If the main rope of a cable dolly fails, the dolly hangs from a backup line under a roller on top of its frame. Design the bracket that holds one end of the roller's pin. The same bracket serves both sides.

The datum is the middle of the frame plate's top edge, on its outer face.

- The plate has a recess 3 mm deep and 102.4 mm wide, reaching 18.2 mm down from the edge, with its lower corners rounded to 4.2 mm. The bracket must end flush in it. Three M3 holes lie 9 mm below the edge, at the middle and 36 mm either side.
- The pin's axis is 32 mm above the edge. A bush with a 10 mm press seat holds it. The bush's shoulder rests on the bracket's inner face, 16 mm inward of the datum.
- The roller is 44 mm across. Its end face is 8 mm further inward.
- Upward pull: 290 N in a shock.
- Outdoors; 40 a year.

The pin sits well inboard of the plate, so the bracket has to step inward. Two opposite 45° folds in 3 mm sheet do that in one piece: the outer face moves in 13 mm, which puts the inner face at 16 mm. Laser cutting and folding suit 40 a year, and 5052-H32 takes the 3 mm inside radius.

The foot is 102 mm wide and fills the recess. Its three holes are countersunk, so nothing stands proud. From there the sheet narrows to a 24 mm neck round the 10 mm bush hole, with its top corners rounded to 8 mm. The bush hole is cut small and reamed to its press size after folding, as its edge lies only 5 mm from the bend.

Two slots of 16 × 4 mm lie in the sloping part, with 18 mm of sheet between them. The strips beyond them join the neck only by narrow bands and help little. At worst the pull acts at the roller's end face, 17 mm off the sheet there: 290 × 17 = 4.9 N m, or up to about 180 MPa in bending on the 18 mm. The sheet yields at about 190 MPa, and only 160 MPa is guaranteed, so as drawn a shock may leave the bracket bent. Leave out both slots before it is made; no neighbour needs them. The 24 mm neck then decides: 290 × 11 = 3.2 N m, or about 90 MPa, which is about half of the yield strength. The bracket is symmetrical, so one pattern fits both sides.

CAD program (CadQuery, mm):

```python
"""Roller cheek. The outer face of the foot lies on z = 0; the cheek leans in toward -z. y runs up, and the plate's top edge lies at y = 24."""

from math import cos, radians, sin, tan
import cadquery as cq

CLEAR = {2: 2.4, 2.5: 2.9, 3: 3.4, 4: 4.5, 5: 5.5, 6: 6.6}
SUNK_HEAD = 2.24  # ISO 10642 head, in thread diameters
WINDOW_R = 4.2
ROLLER_Z, CHEEK_T, CHEEK_BEND_R, CHEEK_ANGLE = 56, 3, 3, 45
CHEEK_W, CHEEK_NECK, CHEEK_FOOT, CHEEK_KNEE, CHEEK_SET, CHEEK_TOP, CHEEK_TOP_R = 102, 24, 6, 32, 13, 67, 8
CHEEK_SLOT, CHEEK_SLOT_X = (16, 4), 17
CHEEK_SCREWS = [(x, 15) for x in (-36, 0, 36)]
BUSH_SEAT = 10

CHEEK_LAP = tan(radians(CHEEK_ANGLE / 2))
CHEEK_BASE = CHEEK_KNEE - (CHEEK_BEND_R + CHEEK_T) * CHEEK_LAP  # where the first bend starts
CHEEK_SLOPE = CHEEK_SET / sin(radians(CHEEK_ANGLE)) - (2 * CHEEK_BEND_R + CHEEK_T) * CHEEK_LAP  # flat length between the bends
CHEEK_NECK_Z = CHEEK_KNEE + CHEEK_SET / tan(radians(CHEEK_ANGLE)) + CHEEK_BEND_R * CHEEK_LAP  # where the second bend ends
CHEEK_SLOT_Y = 0.4 * CHEEK_SLOPE

r, t = CHEEK_BEND_R, CHEEK_T
lean_y, lean_z = sin(radians(CHEEK_ANGLE)), cos(radians(CHEEK_ANGLE))
slope = cq.Plane(
    origin=(0, CHEEK_BASE + (r + t) * lean_y, (r + t) * (lean_z - 1)),
    xDir=(1, 0, 0),
    normal=(0, lean_y, lean_z),
)

foot = (
    cq.Workplane("XY", origin=(0, CHEEK_FOOT, -t))
    .box(CHEEK_W, CHEEK_BASE - CHEEK_FOOT, t, centered=(True, False, False))
    .edges("|Z and <Y")
    .fillet(WINDOW_R)
)
first_bend = (
    cq.Workplane("XZ", origin=(0, CHEEK_BASE, 0))
    .center(0, -t / 2)
    .rect(CHEEK_W, t)
    .revolve(CHEEK_ANGLE, (0, -r - t / 2), (-1, -r - t / 2))
)
web = (
    cq.Workplane(slope)
    .polyline([
        (-CHEEK_W / 2, 0),
        (CHEEK_W / 2, 0),
        (CHEEK_NECK / 2, CHEEK_SLOPE),
        (-CHEEK_NECK / 2, CHEEK_SLOPE),
    ])
    .close()
    .extrude(-t)
    .pushPoints([(-CHEEK_SLOT_X, CHEEK_SLOT_Y), (CHEEK_SLOT_X, CHEEK_SLOT_Y)])
    .slot2D(*CHEEK_SLOT)
    .cutBlind(-t)
)
neck = (
    cq.Workplane("XY", origin=(0, CHEEK_NECK_Z, -CHEEK_SET - t))
    .box(CHEEK_NECK, CHEEK_TOP - CHEEK_NECK_Z, t, centered=(True, False, False))
    .edges("|Z and >Y")
    .fillet(CHEEK_TOP_R)
)
second_bend = (
    cq.Workplane("XZ", origin=(0, CHEEK_NECK_Z, -CHEEK_SET))
    .center(0, -t / 2)
    .rect(CHEEK_NECK, t)
    .revolve(CHEEK_ANGLE, (0, r + t / 2), (-1, r + t / 2))
)
bush_seat = (
    cq.Workplane("XY", origin=(0, ROLLER_Z, -CHEEK_SET))
    .circle(BUSH_SEAT / 2)
    .extrude(-t)
)

cheek = foot.union(first_bend).union(web).union(second_bend).union(neck).cut(bush_seat)

result = (
    cheek.copyWorkplane(cq.Workplane("XY"))
    .pushPoints(CHEEK_SCREWS)
    .cskHole(CLEAR[3], SUNK_HEAD * 3, 90)
)
```
